A battery and motor housing works 2 m under water and is closed by a flat plastic cover. It needs a seal between the two, fitted by hand once and expected to last the product's life.

- The housing has a groove 4.6 mm wide and 2.6 mm deep. Its centre line is a rectangle of 280 x 92.6 mm with corners of 15 mm.
- The cover lies flat on the groove's edges, held by 14 screws.
- Both parts are plastic and creep: allow for 0.3 mm of opening between screws over the years.
- For the same reason the seal may push with 2 N per millimetre of length at most.
- Outside pressure up to 20 kPa, pool water with chlorine, 5 to 40 °C.
- No leak path at a joint in the seal.
- One per product, 12,000 a year.

The cover rests on the groove's edges, so the groove sets the squeeze and the cord's thickness is the choice to make. A round cord of 3.5 mm is squeezed by 0.9 mm, or 26 %. If the cover lifts by 0.3 mm, 17 % is left, which still seals.

The cord's section is 9.6 mm² in a groove of 12 mm², so it fills 80 %. The rubber has room to spread sideways and doesn't turn solid under the cover.

EPDM suits chlorinated water and keeps its spring for years. At a soft 50 Shore A I expect 1.6 N/mm, under the limit. Over the 719 mm of length that is 1,150 N, or 82 N a screw.

The ring is moulded endless and in its final shape. Cord cut from a roll would need a glued splice, the likeliest place for a leak, and would spring out of the 15 mm corners while the cover goes on. The mould parts at the cord's middle, so any flash points to the groove's sides and not to the faces that seal.

CAD program (build123d, mm):

```python
"""Box gasket."""

import functools
from build123d import *

GASKET_X = 140
GASKET_Y = 46.3
GASKET_R = 15
CORD = 3.5


def gasket_outline(grow):
    return 2 * (GASKET_X + grow), 2 * (GASKET_Y + grow), GASKET_R + grow


@functools.cache
def make_box_gasket():
    """EPDM of 50 Shore A, which presses with 1.6 N a millimetre; when box and cover have crept, it is still squeezed by 15 % or more."""
    with BuildPart() as part:
        with BuildSketch(mode=Mode.PRIVATE) as path:
            RectangleRounded(*gasket_outline(0))
        with BuildSketch(Plane.XZ):
            with Locations((GASKET_X, 0)):
                Circle(CORD / 2)
        sweep(path=path.sketch.wire())
    return part.part


result = make_box_gasket()
```
